A spray drone stands on four legs of 20 mm tube that lean outward by 21 degrees, and each needs a joint to the flat underside of the body: 12,000 a year, wet and muddy. From the point where the leg's axis meets that underside, with x outward, the body offers M3 threads at x = -21.4 and 2.6 mm, y = ±19 mm; the tube ends 7.8 mm short of the same point along its axis, and has a cross hole for an M3 bolt, along y, 32 mm down. The tank ties the legs together lower down, so a hard landing brings 331 N upward and about 280 N sideways, while in flight the hanging tank and landing gear pull with up to 150 N.

Landing pushes the tube into the joint and flight pulls it out, so the socket needs both a floor and a cross bolt. The tube sits 38 mm deep in a 20.1 mm bore and stops on a shoulder. One M3 bolt goes through both, with flats 25 mm apart for its head and nut.

A 4 mm flange lies level against the body, while the socket leans by 21°. Four M3 screws hold it; the outer two lie nearest the leg's axis and take most of the pull in flight, 150 × 21.4 / 24 / 2 = 67 N each. Two ribs brace the flange to the socket.

Glass-filled nylon forms the slanted joint in one piece. Die-cast aluminium would too, but with the same walls it weighs twice as much. The mould opens along the leg, so the socket comes out without a slide. Its bore is moulded small, with draft, and drilled to size.

The part in OpenSCAD (millimetres):

```openscad
// Leg socket. The origin is where the leg's axis meets the body's underside; z runs up the leg, so that underside lies tilted by 21 degrees.

$fn = 96;
eps = 0.01;

ARM_Z = 500;
DRAFT = 0.6;
DRILL_POINT = 118;
CLEAR_3 = 3.4;
BODY_BOTTOM = -40;
LEG_POSTS_X = [86, 110];
LEG_POST_Y = 19;
LEG_BORE = 17;
LEG_LEAN = 21;
SKID_X = 279;
SKID_Z = 13;
SEAT_D = 20.1;
SEAT_OUT = 27;
LEG_FROM = 18;
LEG_L = 453;
LEG_FLANGE_T = 4;
LEG_SOCKET_L = 46;
LEG_BOLT_DOWN = 32;
LEG_FLAT = 12.5;

function leg_x(z) = SKID_X - (z - SKID_Z) * tan(LEG_LEAN);
function up_leg(z) = (z - SKID_Z) / cos(LEG_LEAN);

BELLY_Z = ARM_Z + BODY_BOTTOM;
LEG_TOP = LEG_FROM + LEG_L - up_leg(BELLY_Z);
FLANGE_X = [for (x = LEG_POSTS_X) x - leg_x(BELLY_Z)];
x0 = FLANGE_X[0];
TOP = 14;  // above the underside everywhere

module level() {
    rotate([0, LEG_LEAN, 0]) children();
}

module below_level(z) {
    level() translate([-50, -50, z - 100]) cube(100);
}

module flange() {
    radius = 5;
    high = 2 * TOP;
    difference() {
        hull()
            for (x = [(x0 - 6) * cos(LEG_LEAN) + radius, SEAT_OUT / 2 + 2 - radius],
                 y = [-1, 1] * (LEG_POST_Y + 5.5 - radius))
                translate([x, y, -TOP])
                    cylinder(h = high, r1 = radius - high * tan(1), r2 = radius);
        below_level(-LEG_FLANGE_T);
    }
}

module socket() {
    high = LEG_SOCKET_L + TOP;
    r = (SEAT_OUT - 1) / 2;
    low_flat = LEG_FLAT + (LEG_BOLT_DOWN - LEG_SOCKET_L) * tan(DRAFT);
    high_flat = LEG_FLAT + (LEG_BOLT_DOWN + TOP) * tan(DRAFT);
    intersection() {
        translate([0, 0, -LEG_SOCKET_L])
            cylinder(h = high, r1 = r, r2 = r + high * tan(DRAFT));
        rotate([90, 0, 90])
            linear_extrude(2 * SEAT_OUT, center = true)
                polygon([
                    [-low_flat, -LEG_SOCKET_L], [low_flat, -LEG_SOCKET_L],
                    [high_flat, TOP], [-high_flat, TOP]
                ]);
    }
}

// Narrows downward, in length and in thickness.
module rib() {
    inner = -8;
    long = inner - x0 * cos(LEG_LEAN);
    translate([inner, 0, 8])
        mirror([0, 0, 1])
            linear_extrude(38, scale = [(inner + 11.5) / long, 2 / 3])
                translate([-long, -1.5]) square([long, 3]);
}

// A bore with a lead-in, drilled to size.
module tube_seat(d, mouth, floor_z) {
    rotate_extrude()
        polygon([
            [0, mouth - eps],
            [(d + 1) / 2, mouth - eps],
            [(d + 1) / 2, mouth],
            [d / 2, mouth + 0.5],
            [d / 2, floor_z],
            [0, floor_z + d / 2 / tan(DRILL_POINT / 2)]
        ]);
}

difference() {
    intersection() {
        union() {
            flange();
            socket();
            for (y = [-5, 5]) translate([0, y, 0]) rib();
        }
        below_level(0);
    }

    tube_seat(SEAT_D, -LEG_SOCKET_L, LEG_TOP);
    translate([0, 0, LEG_TOP])
        cylinder(h = TOP - LEG_TOP, r1 = LEG_BORE / 2,
                 r2 = LEG_BORE / 2 + (TOP - LEG_TOP) * tan(1.5));

    level()
        for (x = FLANGE_X, y = [-LEG_POST_Y, LEG_POST_Y])
            translate([x, y, -LEG_FLANGE_T - eps])
                cylinder(h = LEG_FLANGE_T + 2 * eps, d = CLEAR_3);

    translate([0, 0, -LEG_BOLT_DOWN])
        rotate([90, 0, 0])
            cylinder(h = 2 * SEAT_OUT, d = CLEAR_3, center = true);
}
```
